**Background:** Under a diffusion pump's outlet, a cooled can catches oil. This part closes the can's lower end and carries a thermal switch that signals when hot vapour arrives.

**Requirements** (heights from the can's lower end)
- The can is a stainless tube, 73 mm outside and 70 mm inside.
- The oil leaves sideways through a port whose lowest edge is at 8 mm. The pump holds only 250 ml of costly oil, so none should stay behind.
- A post, 6.35 mm across, stands upright on the axis, with its foot at 2 mm. It carries four light plates.
- The switch lies flat underneath, outside the vacuum. It is 29 mm long over its ears and takes two M3 screws 23 mm apart, which reach 4 mm in. It closes at 60 °C and should follow the floor's temperature.
- Vacuum above, 1 bar below; helium-tight.
- No paint, zinc or leaded brass.
- 300 a year.

The port's edge is 8 mm above the can's end. A flat lid there would hold a pool of π × 35² × 8 = 31 ml, an eighth of the charge. So the floor is a solid plug that rises 8 mm into the can, level with the port. It has 0.15 mm of play all round.

A 3 mm rim, as wide as the can, stops against its end and gives the weld an edge of moderate thickness.

The post stands in a blind hole, 6.5 mm across and 6 mm deep.

Underneath is a pad 32 mm across for the 29 mm switch. It is one piece with the floor, so no joint delays the heat. Its two M3 threads are 6 mm deep in blind holes, which leave 10 mm of metal towards the vacuum.

All of this is round, so it is turned from 304L bar, then drilled and tapped. 304L welds to the can and needs no coating.

The part in build123d (millimetres):

```python
"""Condenser floor."""

from build123d import *

TUBE_WALL = 1.5
SPOUT_Z = -407.7
SPOUT_D = 47.625
CAN_D = 73.025
CAN_TOP = -297
CAN_L = 141
CAN_END, PAD_R, PAD_H = 3, 16, 8
CAN_SPIGOT = SPOUT_Z - SPOUT_D / 2 + TUBE_WALL - (CAN_TOP - CAN_L)  # the floor drains into the spout
POST_IN = 6
SWITCH_EARS = 11.5
CAN_FLOOR_OUT = [(CAN_D / 2 - TUBE_WALL - 0.15, CAN_SPIGOT), (CAN_D / 2 - TUBE_WALL - 0.15, 0), (CAN_D / 2, 0), (CAN_D / 2, -CAN_END), (PAD_R, -CAN_END), (PAD_R, -CAN_END - PAD_H)]


def turned(outside, inside=None):
    """A round piece between two sections that run the same way; solid without the second."""
    inside = inside or [(0, outside[0][1]), (0, outside[-1][1])]
    with BuildPart() as part:
        with BuildSketch(Plane.XZ):
            Polygon(*outside, *inside[::-1], align=None)
        revolve(axis=Axis.Z)
    return part.part


def blind(d, depth, tap=0, tap_depth=0):
    """A drilled hole down from z = 0, with the drill's point and a thread."""
    mouth = [(tap / 2, 0), (tap / 2, -tap_depth), (d / 2, -tap_depth)] if tap else [(d / 2, 0)]
    return turned([*mouth, (d / 2, -depth), (0, -depth - 0.3 * d)], [(0, 0)])


with BuildPart() as part:
    add(turned(CAN_FLOOR_OUT))
    with Locations((0, 0, CAN_SPIGOT)):
        add(blind(6.5, POST_IN), mode=Mode.SUBTRACT)
    with Locations(Pos(0, 0, -CAN_END - PAD_H) * Rot(180, 0, 0)), PolarLocations(SWITCH_EARS, 2):
        add(blind(2.5, 8, 3, 6), mode=Mode.SUBTRACT)

result = part.part
```
